Design the body that holds a robot joint's motor together, working at up to 100 °C. Zero is the face of the plate in front, which has a 59.87 mm spigot 2 mm high. Eight M3 screws clamp the body to it on a 70 mm circle, 15° either side of 0°, 90°, 180° and 270°; a 4 mm dowel at 180° stands 1.5 mm proud. At 60° and 240° on the same circle the plate has M3 threads, for screws put in from behind that jack the motor out. The motor goes in through a 76.6 mm opening in the housing. The steel stator, 60 mm across, lies from 6 to 23 mm, with windings from 40 to 58 mm across reaching 3.5 mm past each end. The rear bearing, 20 × 32 × 7 mm, starts at 24.5, with a wave spring in 1.2 mm behind it. A 54 mm brake with a 36 mm bore, 2.8 mm deep, seats at 31.5, with three M2.5 screws on a 43 mm circle, evenly from 60°, which reach 4.5 mm past its seat. The hub of its disc, 22 mm across, turns with the shaft and starts at 32.5. The motor lead leaves at −27°. Cables pass outside from the brake's end, their near side at 33.7 mm radius, and leave sideways at about 13 mm. Torque peaks at 1.5 Nm. Yearly quantity: 4,500.

Heat decides the stator's fit. Aluminium grows more than steel, by about 0.05 mm on 60 mm between room temperature and 100 °C. I bore the carrier to 59.92 mm and shrink the stator in with 0.08 mm of interference, so about 0.03 mm is left when hot.

The part is turned from 6061, which also carries heat to the housing. The body is 64 mm outside with a 2 mm wall, clear of the passing cables. A 3 mm flange takes the M3 screws. The stator stops against a small step at 23 mm.

The rear bearing reaches in among the windings, so a ring-shaped pocket round its hub makes room for them. That leaves a 4.5 mm end wall, threaded right through for the brake's screws. The hub stands 2.6 mm past that wall: it centres the brake outside and backs the wave spring inside. A 6 mm slot lets the lead out.

The model, in build123d:

```python
"""Large motor carrier. z runs from the joint's output face toward the brake; the brief's zero is at z = 48."""

from math import atan2, degrees, hypot
from types import SimpleNamespace as Sizes
from build123d import *

LEAD = 0.5  # lead-in chamfer
EDGE = 0.3  # broken edge
SLIP = 0.03  # clearance of a pilot, off its diameter
HOT_FIT = 0.08  # interference of a stator in its aluminium carrier; 0.03 of it is left at 100 C
SEAT_PLAY = 0.02
CLEAR = {2.5: 2.9, 3: 3.4, 4: 4.5, 5: 5.5, 6: 6.6}
DOWEL_FREE = 4.1
LARGE = Sizes(
    name="Large", r=45, length=110, port_z=61, port_x=54,
    wall=4, seat_wall=4.5, arm_wall=3, elbow_collar=13, flange_channel=(),
    pilot_d=56, ring_r=34, ring_screw=(4, 12), ring_depth=10.5, ring_t=13, face_seal=75, arm_seal=75,  # screw ring of the output
    gear=20, cup_d=50, cup_length=29, teeth_w=7.5, rated=52, peak=107,  # gear set
    spline_d=61, spline_t=4, case_d=62, race_d=54, race_t=8, scallops=(),  # its rings
    boss_t=3, boss_r=12.5, boss_screw=(5, 25), boss_pin=(3, 8), boss_pin_r=14.5, race_pin_r=21,  # flexspline boss
    web_screw=("Web screw", 35), carrier_screw=("Carrier screw", 40), carrier_angles=(15, 75, 105, 165, 195, 255, 285, 345), pin_angle=180,
    stator_d=60, rotor_d=38, rotor_bore=24, stack=17, motor="0.9 Nm, 6 A", bearing="6804", rear_gap=1.5,
    spring_t=0.6, spring_w=3,  # wave washer behind the rear bearing
    brake_d=54, brake="1.2 Nm", brake_screw=(2.5, 16), tube_bearing="6702",
    arm_screws=(27, 18),  # from the middle of the side face, along the joint and across it
    grams=dict(outer=135, inner=170, case=75, spline=115, cup=35, cam=95, core=165, winding=110, rotor=90, brake=190, disc=15, spring=1.3))
SMALL = Sizes(
    name="Small", r=40, length=98, port_z=53, port_x=49,
    wall=3, seat_wall=3, arm_wall=2.5, elbow_collar=9, flange_channel=(40, 71),
    pilot_d=46, ring_r=29, ring_screw=(3, 10), ring_depth=7.5, ring_t=9.5, face_seal=65, arm_seal=72,
    gear=14, cup_d=36, cup_length=23.5, teeth_w=6, rated=10, peak=36,
    spline_d=48, spline_t=3, case_d=46, race_d=36, race_t=3.5, scallops=(22.5, 67.5, 112.5, 202.5, 247.5, 292.5, 337.5),
    boss_t=2.5, boss_r=9.25, boss_screw=(3, 20), boss_pin=(2, 6), boss_pin_r=10.5, race_pin_r=14.5,
    web_screw=("Short web screw", 25), carrier_screw=("Short carrier screw", 35), carrier_angles=(0, 90, 180, 270), pin_angle=157.5,
    stator_d=50, rotor_d=29, rotor_bore=19, stack=8, motor="0.25 Nm, 2 A", bearing="6803", rear_gap=4,
    spring_t=0.4, spring_w=2,
    brake_d=40, brake="0.3 Nm", brake_screw=(2.5, 12), tube_bearing="6701",
    arm_screws=(25, 14),
    grams=dict(outer=70, inner=75, case=40, spline=72, cup=18, cam=40, core=55, winding=65, rotor=30, brake=88, disc=15, spring=0.5))
BEARINGS = {"6804": (20, 23.8, 32, 7), "6803": (17, 19.9, 26, 5), "6702": (15, 17.2, 21, 4), "6701": (12, 14.2, 18, 4)}  # bore, inner ring, outside, width
LIP = 6.7
LIP_T = 7.5
WEB_T = 5
RACE_TOP = 16
SPLINE_PROUD = 1.5
LIP_SEAL_T = 3  # grease seal in the wave generator's nose
WEB_THREAD = 3
PLATE_T = 4.5
PLATE_SPIGOT = 2
PLATE_SHOULDER = 1.5
JACK_ANGLES = (60, 240)
CARRIER_FLANGE, CARRIER_WALL, END_TURN, COIL_GAP, SPRING_GAP, LEAD_SLOT = 3, 2, 3.5, 0.5, 1.2, 6
HUB_FLOOR = 1.4
HUB_WALL = 2
CAM_SEAT = 8
TAIL = 10
FLAT = 0.5
BRAKE_T = 14.5
BRAKE_SCREW_R = 21.5
BRAKE_ANGLES = (60, 180, 300)
RING_SEAT = 0.5
TRACK_TOP = 4.5
POST_H = 6
NOTCH_Y = 13.5
DROP_X = 27
LEAD_ANGLE = -degrees(atan2(NOTCH_Y, DROP_X))
for s in (LARGE, SMALL):
    s.room_r, s.seat_r, s.mouth_r = s.r - s.wall, s.r - s.seat_wall, s.r - LIP
    s.seal_r, s.plate_r, s.floor_r = s.seat_r + LEAD, s.mouth_r - 0.4, s.mouth_r - 0.1
    s.web_screw_r = s.r - 10
    s.gear_r, s.gear_top = s.web_screw_r + 3.5, RACE_TOP + s.cup_length
    s.web_top = s.gear_top - SPLINE_PROUD
    s.web_z = s.web_top - WEB_T
    s.case_top = s.web_z - s.spline_t
    s.room_z, s.room_top = s.web_top + 5, s.length - LIP_T - (LIP - s.wall)
    s.journal_d, s.shoulder_d, s.bearing_d, s.bearing_w = BEARINGS[s.bearing]
    s.tube_d, _, s.tube_bearing_d, s.tube_bearing_w = BEARINGS[s.tube_bearing]
    s.front_z = s.gear_top + PLATE_SHOULDER
    s.shaft_z = s.front_z - CAM_SEAT
    s.grease_z = s.shaft_z - 1 - LIP_SEAL_T
    s.carrier_z = s.web_top + PLATE_T
    s.stack_z = s.carrier_z + PLATE_SPIGOT + COIL_GAP + END_TURN
    s.stack_top = s.stack_z + s.stack
    s.rear_z, s.coil_room = s.stack_top + s.rear_gap, s.stack_top + END_TURN + COIL_GAP
    s.brake_z = s.rear_z + s.bearing_w
    s.hub_d, s.hub_top = s.bearing_d + 2 * HUB_WALL, s.brake_z + SPRING_GAP + HUB_FLOOR
    s.brake_top = s.brake_z + BRAKE_T
    s.shaft_top, s.shaft_bore, s.tail_d = s.brake_z + TAIL, s.tube_d + 1, s.journal_d - 1
    s.flats, s.tube_end_d = s.tail_d - 2 * FLAT, s.tube_d - 1
    s.tube_bearing_z, s.tube_top = s.brake_top + RING_SEAT - EDGE - s.tube_bearing_w, s.brake_top + TRACK_TOP + EDGE
    s.board_z = s.brake_top + POST_H
FROM_TOP = (Align.CENTER, Align.CENTER, Align.MAX)


def circle_of(r, angles, z=0):
    """Places on a bolt circle, each turned to face outward."""
    return [Rot(0, 0, a) * Pos(r, 0, z) for a in angles]


def chamfered(corners):
    """An outline from its corners (r, z); a third number chamfers that corner."""
    points = []
    for k, (r, z, *size) in enumerate(corners):
        if not size:
            points.append((r, z))
            continue
        for other in (corners[k - 1], corners[(k + 1) % len(corners)]):
            share = size[0] / hypot(other[0] - r, other[1] - z)
            points.append((r + (other[0] - r) * share, z + (other[1] - z) * share))
    return points


def half_section(corners):
    """The sketch that is revolved about z."""
    with BuildSketch(Plane.XZ) as section:
        with BuildLine():
            Polyline(*chamfered(corners), close=True)
        make_face()
    return section.sketch


def ring_section(bore, outside, z0, z1, *edge):
    return half_section([(bore / 2, z0, *edge), (outside / 2, z0, *edge), (outside / 2, z1, *edge), (bore / 2, z1, *edge)])


def holes(places, d, depth):
    """Plain holes, down from each place."""
    with Locations(*places):
        Cylinder(d / 2, depth, align=FROM_TOP, mode=Mode.SUBTRACT)


def carrier_screw_holes(s, top, depth):
    holes(circle_of(s.web_screw_r, s.carrier_angles, top), CLEAR[WEB_THREAD], depth)
    holes(circle_of(s.web_screw_r, [s.pin_angle], top), DOWEL_FREE, depth)


def coil_room_r(s):
    return s.stator_d / 2 - 0.7


def motor_carrier_section(s):
    bore, outside, seat, hub = (s.stator_d - HOT_FIT) / 2, s.stator_d / 2 + CARRIER_WALL, (s.bearing_d + SEAT_PLAY) / 2, (s.hub_d - SLIP) / 2
    flange_top, stop, floor = s.carrier_z + CARRIER_FLANGE, s.stack_top, s.brake_z + SPRING_GAP
    return [(bore, s.carrier_z, LEAD), (s.plate_r, s.carrier_z, EDGE), (s.plate_r, flange_top, EDGE), (outside, flange_top), (outside, s.brake_z, LEAD), (hub, s.brake_z),
            (hub, s.hub_top, LEAD), (seat - 3, s.hub_top), (seat - 3, floor), (seat, floor), (seat, s.rear_z, LEAD), (coil_room_r(s), s.rear_z), (coil_room_r(s), stop), (bore, stop)]


def lead_slot_r(s):
    return s.stator_d / 2 - 1


s = LARGE

with BuildPart() as carrier:
    revolve(half_section(motor_carrier_section(s)), Axis.Z)
    if s.rear_z < s.coil_room:  # the rear bearing reaches into the winding's end turns
        revolve(ring_section(s.hub_d, 2 * coil_room_r(s), s.rear_z, s.coil_room), Axis.Z, mode=Mode.SUBTRACT)
    carrier_screw_holes(s, s.carrier_z + CARRIER_FLANGE, CARRIER_FLANGE)
    holes(circle_of(s.web_screw_r, JACK_ANGLES, s.carrier_z + CARRIER_FLANGE), CLEAR[WEB_THREAD], CARRIER_FLANGE)
    holes(circle_of(BRAKE_SCREW_R, BRAKE_ANGLES, s.brake_z), s.brake_screw[0], s.brake_z - s.coil_room)
    with BuildSketch(Plane.XY.offset(s.brake_z)):  # way out for the motor lead
        with Locations(*circle_of(lead_slot_r(s) + LEAD_SLOT / 2, [LEAD_ANGLE])):
            SlotCenterToCenter(LEAD_SLOT, LEAD_SLOT)
    extrude(amount=s.stack_top + LEAD - s.brake_z, mode=Mode.SUBTRACT)

result = carrier.part
```
